We need the piece that joins a servo to the screw support of a small lab stage. Datum: screw axis at the motor's mounting face, x toward the support, z up.

The motor has a NEMA 11 face: 28 mm square, pilot 22 x 2, M2.5 on a 23 mm square, screwed from the motor's side. It weighs 0.19 kg and gives 0.06 N m. A 16 mm coupling turns between x=3.5 and 22; its motor-side clamp screw, at x=7, z=−5.2, is turned from +y after the motor is on. Beyond it, toward the support, a turning nut and fixed screw heads lie within 18.8 mm diameter. A fixed steel disc, 19.4 diameter, x=28.4 to 30.4, can centre the piece; the support's face is x=31. The bed's deck is z=−10, starting at x=12, with M3 threads at x=21.5, y=±18.5. An 8 x 22.5 label goes on top. Room: y=±40, z=−22 to 23.

Motor and screw must share one axis, so the motor pilot and the 19.5 mm through bore are cut in one set-up. The far end of that bore drops over the 19.4 mm disc, which centres the piece before its screws are tightened. Milled 6061-T6, anodised, suits a light load and a bolted foot.

The flange is 11.5 mm thick and hangs to z=−15, so it backs the whole 28 mm motor face; it stops 0.5 mm short of the bed. All four M2.5 threads are there, 6.5 deep. Its top has room for the label between the chamfered corners.

The body is 45 mm wide, with two counterbored M3 holes reached from above. The bore would leave only 0.25 mm of metal at the foot, so an 8 mm slot opens it there. A 4.5 mm hole from +y lines up with the clamp screw and lets a key in with the motor fitted.

The part in CadQuery (millimetres):

```python
"""Motor bracket."""

import math
import cadquery as cq

PITCH = {2: 0.4, 2.5: 0.45, 3: 0.5, 4: 0.7}
CLEARANCE = {2: 2.4, 2.5: 2.9, 3: 3.4, 4: 4.5}
COUNTERBORE = {2.5: (5, 2.8), 3: (6.5, 3.3), 4: (8, 4.5)}  # diameter, depth
DRILL_POINT = 140
MOUTH = 0.2  # countersink of a tapped hole, a side
EDGE = 0.3  # edge break and lead-in
CORNER = 0.5  # chamfer on corners that run along x
AXIS_Z = 22
TABLE = 65
RUNNING_GAP = 0.5  # past the end of the motor's pilot
BASE_THICK = 12
MOTOR_FACE = -86.5
FLANGE_THICK, FLANGE_Z, FLANGE_CHAMFER = 11.5, (-15, 16.5), 6.5
BRACKET_LENGTH, BRACKET_WIDTH, BRACKET_TOP = 31, 45, 13
BRACKET_SCREW_X, BRACKET_SCREWS = 21.5, 37
PILOT_D, PILOT_LENGTH = 22, 2
MOTOR_HOLES = 23
CAVITY_D, CAVITY_SLOT = 19.5, 8
KEY_HOLE_D = 4.5  # way for the key to the coupling's clamp screw
SEAT_DEPTH = 11.5
JOURNAL, LOCK_THREAD, DRIVE_END = 14, 6.5, (3, 7)
HUB_LENGTH = 7
DISC_PACK = 4.5
CLAMP_RADIUS = 5.2
HALF = TABLE / 2
FOOT = BASE_THICK - AXIS_Z
BLOCK_X = MOTOR_FACE + BRACKET_LENGTH
COLLAR_X = BLOCK_X + SEAT_DEPTH
SCREW_END_X = COLLAR_X - JOURNAL - LOCK_THREAD - DRIVE_END[1]
MOTOR_HUB_X = SCREW_END_X - DISC_PACK - HUB_LENGTH
BRACKET_FEET = [(BRACKET_SCREW_X, s * BRACKET_SCREWS / 2) for s in (-1, 1)]
MOTOR_THREADS = [(a * MOTOR_HOLES / 2, b * MOTOR_HOLES / 2) for a in (-1, 1) for b in (-1, 1)]
KEY_HOLE = (MOTOR_HUB_X + HUB_LENGTH / 2 - MOTOR_FACE, -CLAMP_RADIUS)
THREAD_DEPTH = {"foot": 7, "inner rail": 6.5, "carrier": 5.5, "nut": 6, "retainer": 5, "motor": 6.5, "dog": 6.5, "clip": 5.5}
AHEAD, BEHIND = 90, -90  # turn about y


def point_length(d):
    return d / 2 / math.tan(math.radians(DRILL_POINT / 2))


def pilot_depth(d, depth):
    """A blind tap hole is drilled three pitches deeper than its thread."""
    return depth + 3 * PITCH[d]


def turned(corners, way):
    """A profile of (radius, z) corners, revolved about z, then turned to lie along x."""
    return (
        cq.Workplane("XZ")
        .polyline(corners)
        .close()
        .revolve(360, (0, 0, 0), (0, 1, 0))
        .rotate((0, 0, 0), (0, 1, 0), way)
    )


def tapped_hole(d, depth, way):
    """A metric thread at its major diameter, countersunk; it ends in its pilot hole."""
    r, core, pilot = d / 2, (d - PITCH[d]) / 2, pilot_depth(d, depth)
    end = [(core, -depth), (core, -pilot), (0, -pilot - point_length(2 * core))]
    return turned([(0, 0), (r + MOUTH, 0), (r, -MOUTH), (r, -depth), *end], way)


def seat(d, depth, way):
    """A flat-bottomed bore with a lead-in."""
    return turned([(0, 0), (d / 2 + EDGE, 0), (d / 2, -EDGE), (d / 2, -depth), (0, -depth)], way)


flange = (
    cq.Workplane("XY", origin=(0, 0, FLANGE_Z[0]))
    .box(FLANGE_THICK, TABLE, FLANGE_Z[1] - FLANGE_Z[0], centered=(False, True, False))
    .edges("|X and >Z")
    .chamfer(FLANGE_CHAMFER)
    .edges("|X and <Z")
    .chamfer(CORNER)
)

body_plane = cq.Workplane("XY", origin=(FLANGE_THICK, 0, FOOT))
body_length = BRACKET_LENGTH - FLANGE_THICK
body = (
    body_plane.box(body_length, BRACKET_WIDTH, BRACKET_TOP - FOOT, centered=(False, True, False))
    .edges("|X")
    .chamfer(CORNER)
    .cut(
        cq.Workplane("XY", origin=(FLANGE_THICK, 0, FOOT)).box(
            body_length, CAVITY_SLOT, -FOOT, centered=(False, True, False)
        )
    )
)

bracket = flange.union(body)

# NEMA 11 face: pilot 22, M2.5 on a 23 square
bracket = bracket.cut(seat(PILOT_D, PILOT_LENGTH + RUNNING_GAP, BEHIND))
motor_thread = tapped_hole(2.5, THREAD_DEPTH["motor"], BEHIND)
for y, z in MOTOR_THREADS:
    bracket = bracket.cut(motor_thread.translate((0, y, z)))

# The coupling's room; its far end is piloted on the fixed steel disc
bracket = bracket.cut(seat(CAVITY_D, BRACKET_LENGTH, AHEAD).translate((BRACKET_LENGTH, 0, 0)))

# Clearance holes and counterbores for socket cap screws
bracket = (
    bracket.copyWorkplane(cq.Workplane("XY", origin=(0, 0, BRACKET_TOP)))
    .pushPoints(BRACKET_FEET)
    .cboreHole(CLEARANCE[3], *COUNTERBORE[3], depth=BRACKET_TOP - FOOT)
)

key_hole = cq.Workplane("XZ").center(*KEY_HOLE).circle(KEY_HOLE_D / 2).extrude(-HALF)
result = bracket.cut(key_hole)
```
